On the mast of a small stacker, a block climbs two upright rods and carries the fork on its right-hand side.

Requirements, from the screw's axis at the block's middle height:

- Rods: 10 mm, 30 mm in front of and behind the screw. Each has one ball bushing, 19 mm across and 55 mm long, with circlip grooves whose inner edges are 41.4 mm apart.
- Nut: body 18 x 25 mm, flange with four M4 screws at ±10, ±10 mm. The flange must bear the block from below.
- Fork bracket: on a face 16 mm to the right, with M4 screws at heights -0.5 and -12.5 mm, ±16.5 mm from the axis, and two 4 mm dowels at height -6.5 mm, ±38 mm.
- Flag: on the left face, two M3 screws at heights ±6 mm, 37 mm to the front.
- Load: 15 N of weight 66 mm to the right; in a jam, 81 N upwards, acting 66 mm to the right and 221 mm to the rear.
- 100 a year.

In a jam the fork twists the block with 81 N x 231 mm = 18.7 N m; 231 mm is the straight distance from the axis, 66 mm to the right and 221 mm to the rear. The two long bushings share that over their 55 mm, so the block itself can be short.

But each bushing then gets 9.3 N m, and makers allow this size only about 7.2 N m at rest: a jam could dent rods and balls. The block can't cure that with one bushing of this size to a rod, so the designer of the lift's drive is asked to set the slip coupling on its screw to 0.05 N m instead of 0.09. The screw then pushes with 37 N instead of 66 N, still more than twice the weight that it lifts. With the weight of 15 N, a jam gives 52 N, which is 12.0 N m, or 6.0 N m on each bushing.

Its height is 41.4, exactly the distance between the circlip grooves. One clip above and one below hold each bushing without glue or a shoulder, and the 19 H7 bores go straight through.

It is milled from 6061, 84 x 32 in plan, with an 18 H7 bore for the nut. The nut's four M4 threads are in the lower end, so the flange carries the weight, and the screws are loaded only when the nut pulls the block down.

The bracket's M4 threads lie at ±16.5, between the bores, and are 9.5 deep. Its dowels are pressed in 6 deep at ±38, beyond the bushings' crown, where there is metal for them. The flag's two M3 threads are on the opposite face.

The model, in CadQuery:

```python
"""Lift carriage. The origin is on the screw's axis at the block's middle height; x runs up, y to the rear and z to the left."""

import cadquery as cq

BOTH = (-1, 1)
PITCH = {2: 0.4, 3: 0.5, 4: 0.7, 5: 0.8, 8: 1.25, 16: 1.5}
CORE = {2: 1.6, 3: 2.5, 4: 3.3, 5: 4.2, 8: 6.8, 16: 14.5}
LEAD_IN = 0.5
DOWEL_D, DOWEL_L, DOWEL_Y, DOWEL_FIT = 4, 12, 38, 0.02
LIFT_Z = 272
PLATE_H = 32
ROD_Y = 30
NUT_D = 18
NUT_HOLE = 10
BUSH_D = 19
CARRIAGE_W = 84
LIFT_CARRIAGE_L = 41.4
FLAG_HOLE = 6
FLAG_Y = -37
BRACKET_Z = LIFT_Z + 15
BRACKET_BOLT_Y, BRACKET_BOLT_ZS, BRACKET_DOWEL_Z = 16.5, (-27.5, -15.5), -21.5


def revolved(section):
    """Revolves a hole's (radius, depth) section, from the mouth down."""
    return cq.Workplane("XZ").polyline(section).close().revolve(360, (0, 0), (0, 1)).val()


def tapped(m, length):
    """A blind thread, its core hole and the drill's point."""
    r, depth = CORE[m] / 2, length + 2 * PITCH[m]
    return revolved([(0, 0), (m / 2, 0), (m / 2, length), (r, length), (r, depth), (0, depth + 0.3 * CORE[m])])


def seat(d, depth):
    """An H7 bore with a lead-in."""
    return revolved([(0, 0), (d / 2 + LEAD_IN, 0), (d / 2, LEAD_IN), (d / 2, depth), (0, depth)])


def pin_hole(d, fit, length):
    """A blind hole for a dowel of diameter d, reamed to d + fit."""
    drill, ream, sink = d - 0.2, (d + fit) / 2, (d + 0.6) / 2
    return revolved([
        (0, 0), (sink, 0), (ream, sink - ream), (ream, length),
        (drill / 2, length), (drill / 2, length + 1), (0, length + 1 + 0.3 * drill),
    ])


def place(hole, points):
    """Puts a hole at each point of a workplane whose normal runs into the block."""
    return points.eachpoint(lambda loc: hole.moved(loc), True)


length = LIFT_CARRIAGE_L

end = cq.Workplane("YZ", origin=(-length / 2, 0, 0))
flag_side = cq.Workplane(cq.Plane(origin=(0, 0, PLATE_H / 2), xDir=(1, 0, 0), normal=(0, 0, -1)))
bracket_side = cq.Workplane("XY", origin=(0, 0, -PLATE_H / 2))

bracket_x = BRACKET_Z - LIFT_Z
dowels = [(bracket_x + BRACKET_DOWEL_Z, side * DOWEL_Y) for side in BOTH]
bracket_bolts = [(bracket_x + z, j * BRACKET_BOLT_Y) for z in BRACKET_BOLT_ZS for j in BOTH]

result = (
    cq.Workplane("XY")
    .box(length, CARRIAGE_W, PLATE_H)
    .edges("|Z")
    .fillet(1)
    .cut(place(seat(NUT_D, length), end.pushPoints([(0, 0)])))
    .cut(place(seat(BUSH_D, length), end.pushPoints([(-ROD_Y, 0), (ROD_Y, 0)])))
    .cut(place(tapped(4, 8.5), end.rarray(2 * NUT_HOLE, 2 * NUT_HOLE, 2, 2)))
    .cut(place(tapped(3, 5.6), flag_side.pushPoints([(i * FLAG_HOLE, -FLAG_Y) for i in BOTH])))
    .cut(place(pin_hole(DOWEL_D, -DOWEL_FIT, DOWEL_L / 2), bracket_side.pushPoints(dowels)))
    .cut(place(tapped(4, 9.5), bracket_side.pushPoints(bracket_bolts)))
)
```
